Until use, a male Luer cone on an infusion valve needs something over it that keeps fingers off and pulls away without turning.

- The cone's tip is 3.98 mm across, with 6% taper on the diameter. Take the tip as datum.
- A loose locking collar surrounds the cone's root. Its front face lies 6.2 mm behind the tip, with an 8 mm opening and a 10 mm outside diameter. It must not slide forward in the pack.
- Pull-off force: about 10 to 25 N, between two fingers.
- Sterilising gas must be able to pass into the cone's bore while the cone is covered.
- The pack allows 10 mm beyond the tip and 13 mm across.
- One per valve, 20 million a year, thrown away at first use.

Nothing here carries much load, so a straight-pull moulding in medical polypropylene does the job.

The socket follows the cone's 6% taper but touches it only on two opposite flats, 0.1 mm tight on the diameter. Beside them it is 0.15 mm clear a side, and gas passes there into the bore. Because of the taper, the grip is gone after 0.1/0.06 = 1.7 mm of pull. The force is estimated at about 16 N, to be tested.

The back of the flange sits 6.1 mm behind the tip, 0.1 mm from the collar. At 10.7 mm across it covers the collar's 8 mm opening and blocks its way forward. It also gives the fingers an edge to pull on.

The closed nose makes the piece 12.8 mm long, ending 6.7 mm beyond the tip. Four ribs run along it. The outside is drafted from the flange for the straight pull.

CAD program (OpenSCAD, mm):

```openscad
// Cover, along Z from the back of its flange; the cone's tip lies at Z = 6.1.
// TIP_X, COLLAR_X and COVER_X are measured along the cone's axis from the valve's centre.

$fn = 96;

END_WALL = 1.2;  // closes the nose
TAPER = 0.03;  // a side: 6% on the diameter
CONE_D = 3.98;
TIP_X = 29.9;
COLLAR_L = 16.7;
COLLAR_X = 7;
COVER_X = COLLAR_X + COLLAR_L + 0.1;
COVER_L = 12.8;
FLANGE_D = 10.7;
FLANGE_T = 2.1;
NOSE_D = 6.7;
NOSE_END_D = 6;
COVER_RIBS = 4;
COVER_RIB_D = 7.3;
COVER_RIB_W = 1.1;
COVER_RIB_END = 10.3;
COVER_PINCH = 0.1;  // on the cone's diameter, across the socket's flats
COVER_CLEAR = 0.3;  // on the cone's diameter, beside the socket's flats

floor = COVER_L - END_WALL;
bead = COVER_RIB_W / 2;
lead_in = 0.6;
eps = 0.01;

function unit(v) = v / norm(v);

// The arc that rounds corner p between its neighbours a and b
function corner_arc(a, p, b, r) =
    let (
        u = unit(a - p),
        v = unit(b - p),
        half = acos(u * v) / 2,
        centre = p + unit(u + v) * r / sin(half),
        from = p + u * r / tan(half) - centre,
        to = p + v * r / tan(half) - centre,
        start = atan2(from.y, from.x),
        turn = atan2(from.x * to.y - from.y * to.x, from * to),
        steps = ceil($fn * abs(turn) / 360)
    )
    [for (k = [0 : steps]) centre + r * [cos(start + turn * k / steps), sin(start + turn * k / steps)]];

// A closed outline; rounds gives a radius for each corner, 0 for a sharp one.
module profile(points, rounds) {
    n = len(points);
    polygon([
        for (i = [0 : n - 1])
            each (rounds[i] > 0
                ? corner_arc(points[(i + n - 1) % n], points[i], points[(i + 1) % n], rounds[i])
                : [points[i]])
    ]);
}

function off_cone(gap, z) = [(CONE_D + gap) / 2 + TAPER * (TIP_X - COVER_X - z), z];

// A 6% socket pinches the male cone between two flats, and air passes beside them
module socket() {
    flat = [
        off_cone(COVER_CLEAR + 0.1, -2 * eps),
        off_cone(COVER_CLEAR + 0.1, 0),
        off_cone(-COVER_PINCH, lead_in),
        off_cone(-COVER_PINCH, floor + eps)
    ];
    intersection() {
        rotate_extrude()
            profile([[0, -eps], off_cone(COVER_CLEAR, -eps), off_cone(COVER_CLEAR, floor), [0, floor]],
                    rounds = [0, 0, 0.5, 0]);
        rotate([90, 0, 0])
            linear_extrude(2 * NOSE_D, center = true)
                polygon(concat(flat, [for (i = [len(flat) - 1 : -1 : 0]) [-flat[i].x, flat[i].y]]));
    }
}

module rib() {
    rotate_extrude()
        profile([[0, FLANGE_T / 2], [bead, FLANGE_T / 2], [bead - 0.1, COVER_RIB_END], [0, COVER_RIB_END]],
                rounds = [0, 0, 0.3, 0]);
}

module cover() {
    difference() {
        union() {
            rotate_extrude()
                profile([[0, 0], [FLANGE_D / 2, 0], [FLANGE_D / 2 - 0.05, FLANGE_T], [NOSE_D / 2, FLANGE_T],
                         [NOSE_END_D / 2, COVER_L], [0, COVER_L]],
                        rounds = [0, 0, 0.5, 1, 1.3, 0]);
            for (i = [0 : COVER_RIBS - 1])
                rotate([0, 0, i * 360 / COVER_RIBS])
                    translate([COVER_RIB_D / 2 - bead, 0, 0])
                        rib();
        }
        socket();
    }
}

cover();
```
